- The running surface of a mower's unpowered front wheel.
- Datum: the wheel's axis and its inner side face.
- Wheel rim: PP, 50 mm wide, 97 mm radius in the middle and 96.6 mm at both edges.
- The wheel must roll at 105 mm radius, because that sets the height of the cut.
- Load: up to 85 N upright when mowing, 140 N when the mower's rear is lifted; 40 N sideways when the mower is swung round and the wheel skids.
- Ground: lawn, paving and gravel, wet or dry, in sun and frost. It should run quietly on paving and not mark it.
- It must not creep round the rim or work off sideways.
- 100,000 a year, two on each mower.

A quiet tyre that can't creep is best made on the wheel itself. I mould it in TPE over the PP hub, so there is no separate fitting. The rim's crown, 0.4 mm higher in the middle, also helps to hold it against side loads.

The radii leave 8 mm of thickness. The surface falls from 105 mm in the middle to 104.4 mm near the sides and then rounds off to the shoulders, so the wheel skids round without a sharp edge cutting the turf.

Eighteen notches on each side, 3.6 mm deep, give grip and leave 4.4 mm of TPE over the rim. They open to the side, where grass can escape. The two rows are staggered by half a pitch and stop about 6 mm short of the middle. The band left between them runs smoothly on paving.

CAD program (CadQuery, mm):

```python
"""Front tyre."""

import math
import cadquery as cq

FRONT_R = 105
WHEEL_W = 50
TREAD_T = 8
TREAD_PITCH = 36

radius = FRONT_R
r = radius - TREAD_T

middle, count = WHEEL_W / 2, round(2 * math.pi * radius / TREAD_PITCH)
notch = [(-8, -1), (8, -1), (6, 7), (-6, 21), (-4, 8)]

tyre = (
    cq.Workplane("XZ")
    .polyline([
        (r - 0.4, 0),
        (r, middle),
        (r - 0.4, WHEEL_W),
        (radius - 5, WHEEL_W),
        (radius - 0.6, WHEEL_W - 7),
        (radius, middle),
        (radius - 0.6, 7),
        (radius - 5, 0),
    ])
    .close()
    .revolve(360, (0, 0, 0), (0, 1, 0))
    .edges(cq.selectors.RadiusNthSelector(2)).fillet(1)
    .edges(cq.selectors.RadiusNthSelector(-2)).fillet(12)
)

tool = (
    cq.Workplane("YZ", origin=(radius - 3.6, 0, 0))
    .polyline(notch)
    .close()
    .extrude(5.6)
    .edges("|X").edges(">>Z[-2] or >>Z[-3]").fillet(2)
    .edges("|X").edges(">Z").fillet(1)
)
mirrored = tool.mirror("XY", (0, 0, middle))
for k in range(count):
    angle = 360 * k / count
    tyre = tyre.cut(tool.rotate((0, 0, 0), (0, 0, 1), angle))
    tyre = tyre.cut(mirrored.rotate((0, 0, 0), (0, 0, 1), angle + 180 / count))

result = tyre
```
